When a cleaning robot docks, the dock sucks the dust out of its bin through this duct, which stands on the chassis floor; 50,000 a year. With x to the right and y forward of the robot's centre and z above the ground, it runs from the bin's 16 x 22 mm hole at (80, -42, 47), ringed by a 31 x 40 mm foam gasket centred at z 49 and covered by a rubber flap 20 mm wide that swings into the duct as far as x 95, to a port 38 x 26 mm at z 53.5 in the round rear wall, 42 degrees right of the rear, where a rubber frame faces it at a radius of 161 mm. The chassis floor is at z 29, with fixing points at (120, -42.5) and (136, -77), and with a sill at x 82.1 to 84.1, 23.6 mm wide and 4.2 mm high, behind the gasket's lower edge; a wheel housing fills x above 102.5 for y above -38, a water hose x up to 99 between y -93 and -115, and up to four cables to be held cross above at z 74, x 103 to 113, under a deck at z 78, whose finger well beside the bin has a wall down to z 70, at x up to 97.

The way bends twice between wheel housing and hose, so a closed tube could not be moulded in one piece. I leave the duct open downward and let the chassis floor close it. Then one core forms the whole passage, and a blockage can be reached by lifting the duct off.

- **Passage:** about 38 mm high and, past the mouth, about 20 mm wide at its narrowest: some 750 mm², twice the bin's 352 mm² hole. What passes the hole should pass the duct.
- **Walls:** 2 mm of ABS, drafted. Nothing here is hot or heavily loaded. The outline turns by up to 58 degrees at a bend, and hair can catch on a sharp corner there, so the six corners at the bends are rounded to 5 mm inside the passage. Outside, their radius is 7 or 3 mm, which keeps the wall at 2 mm, and the flat face at the bin end still reaches 1.3 mm past the gasket. The front end keeps its square corners, since the gasket needs the flat face there and the dust flows away from them.
- **Bin end:** a flat face with a mouth 24 mm wide, on which the bin's gasket seals as the bin drops in. The mouth is open at its foot, and there the gasket seals on the chassis floor's sill.
- **Port end:** cut to a 161 mm radius, parallel to the rear wall, so that it presses evenly on the rubber frame.
- **Fixing:** two ears on the floor.
- **Top:** at z 69.5, with two notched walls that hold the cables side by side under the deck.

The model, in OpenSCAD:

```openscad
// Emptying duct.

$fn = 96;

DRAFT = 0.6;
WALL = 2.5;  // the robot's rear wall
THIN = 2.0;  // the duct's own walls, top and ears
CLEAR_D = 3.3;
BODY_R = 165;
FLOOR_TOP = 29;
DECK_Z = 78;
WALL_FOOT_SIDE = 21;
EMPTY_Y = -42;
EMPTY_W = 16;
EMPTY_H = 22;
EMPTY_Z = 47;
EMPTYING_X = 82;
EMPTYING_TOP = 69.5;
BEND_R = 5;  // inside the passage, so that hair doesn't catch
LANES = [105, 108, 111, 114, 117, 133, 148];
LANE_Z = 74.1;
JOG = 4.5;
EMPTYING_SCREWS = [[120, -42.5], [136, -77]];
LEAN = tan(DRAFT);
BEND_STEPS = 16;
eps = 0.01;

// A block drawn from z0 to z1, narrowing toward z1.
module drafted_block(x0, x1, y0, y1, z0, z1) {
    w = x1 - x0;
    h = y1 - y0;
    inset = abs(z1 - z0) * LEAN;
    translate([(x0 + x1) / 2, (y0 + y1) / 2, z0])
        mirror([0, 0, z1 < z0 ? 1 : 0])
            linear_extrude(height = abs(z1 - z0), scale = [1 - 2 * inset / w, 1 - 2 * inset / h])
                square([w, h], center = true);
}

// A wall with a notch that leads lie in; the deck shuts it.
module saddle(x0, x1, y, foot, floor_z = LANE_Z - 1.5) {
    difference() {
        drafted_block(x0 - 1.5, x1 + 1.5, y - 0.8, y + 0.8, foot - eps, DECK_Z - 0.4);
        drafted_block(x0, x1, y - 2, y + 2, DECK_Z, floor_z);
    }
}

// Radius of the drafted wall at a height.
function skin(z, inside = 0) = BODY_R - inside - (z - WALL_FOOT_SIDE) * LEAN;

module ear(place, toward, w) {
    linear_extrude(height = THIN)
        hull()
            for (p = [place, toward])
                translate(p) circle(d = w);
}

// Unit normal of the edge a-b, into a counter-clockwise outline.
function inward(a, b) = [a.y - b.y, b.x - a.x] / norm(b - a);

// Points of a corner at p, its edges moved inward by inset.
// r is positive for an outer corner, negative for an inner one, 0 for a sharp one.
function corner(a, p, b, r, inset) =
    let (
        n1 = inward(a, p),
        n2 = inward(p, b),
        miter = (n1 + n2) / (1 + n1 * n2),
        start = atan2(n1.y, n1.x),
        turn = asin(cross(n1, n2)),
        centre = p + r * miter
    )
    r == 0
        ? [p + inset * miter]
        : [for (s = [0 : BEND_STEPS])
            let (angle = start + turn * s / BEND_STEPS)
            centre - (r - inset) * [cos(angle), sin(angle)]];

function room_outline(plan, sides, grow, inset) =
    let (n = len(plan))
    [for (k = [0 : n - 1])
        each corner(plan[(k + n - 1) % n], plan[k], plan[(k + 1) % n],
                    sides[k] == 0 ? 0 : sides[k] * BEND_R + grow, inset)];

// From the bin's right end, round the wheel housing, to the port.
module emptying_room(grow, foot = FLOOR_TOP) {
    i = THIN - grow;
    top = EMPTYING_TOP - i;
    plan = [
        [EMPTYING_X + i, -24 - i], [EMPTYING_X + i, -62 + 0.45 * i],
        [103 + i, -80 + 0.45 * i], [103 + i, -108 - 0.25 * i],
        [86 + 1.15 * i, -139.4], [110, -145 - i],
        [133 - i, -115], [127 - i, -95],
        [131 - i, -64 - 0.45 * i], [101.5 - i, -39.5 - 0.45 * i],
        [101.5 - i, -24 - i]
    ];
    // the wall lies outside (1) or inside (-1) the bend's arc, and keeps its thickness
    sides = [0, 1, -1, -1, 0, 0, 0, -1, 1, -1, 0];

    low = room_outline(plan, sides, grow, (foot - FLOOR_TOP) * LEAN);
    high = room_outline(plan, sides, grow, (top - FLOOR_TOP) * LEAN);
    n = len(low);
    polyhedron(
        points = [
            for (p = low) [p.x, p.y, foot],
            for (p = high) [p.x, p.y, top]
        ],
        faces = [
            [for (k = [0 : n - 1]) k],
            [for (k = [n - 1 : -1 : 0]) n + k],
            for (k = [0 : n - 1]) [k, n + k, n + (k + 1) % n],
            for (k = [0 : n - 1]) [k, n + (k + 1) % n, (k + 1) % n]
        ],
        convexity = 6
    );
}

module emptying_mouth() {
    w = EMPTY_W + 8;
    drafted_block(EMPTYING_X - 4, EMPTYING_X + 4, EMPTY_Y - w / 2, EMPTY_Y + w / 2,
                  FLOOR_TOP - eps, EMPTY_Z + EMPTY_H / 2 + 7.5);
}

module duct() {
    difference() {
        intersection() {
            union() {
                emptying_room(THIN);
                for (place = EMPTYING_SCREWS)
                    translate([0, 0, FLOOR_TOP])
                        ear(place, [place.x - 8, place.y - (place.y > -60 ? 10 : 0)], 7);
            }
            // the inside of the robot's rear wall, with a gap
            translate([0, 0, FLOOR_TOP - 1])
                cylinder(h = EMPTYING_TOP - FLOOR_TOP + 2,
                         r1 = skin(FLOOR_TOP - 1, WALL + 1.4),
                         r2 = skin(EMPTYING_TOP + 1, WALL + 1.4), $fn = 720);
        }
        emptying_room(0, FLOOR_TOP - eps);
        emptying_mouth();
        for (place = EMPTYING_SCREWS)
            translate([place.x, place.y, FLOOR_TOP - eps])
                cylinder(h = THIN + 2 * eps, d = CLEAR_D);
    }
    for (s = [[-56, 1], [-95, 2]])
        saddle(LANES[s[1]] - JOG - 1.4, LANES[4] - JOG + 1.4, s[0], EMPTYING_TOP);
}

duct();
```
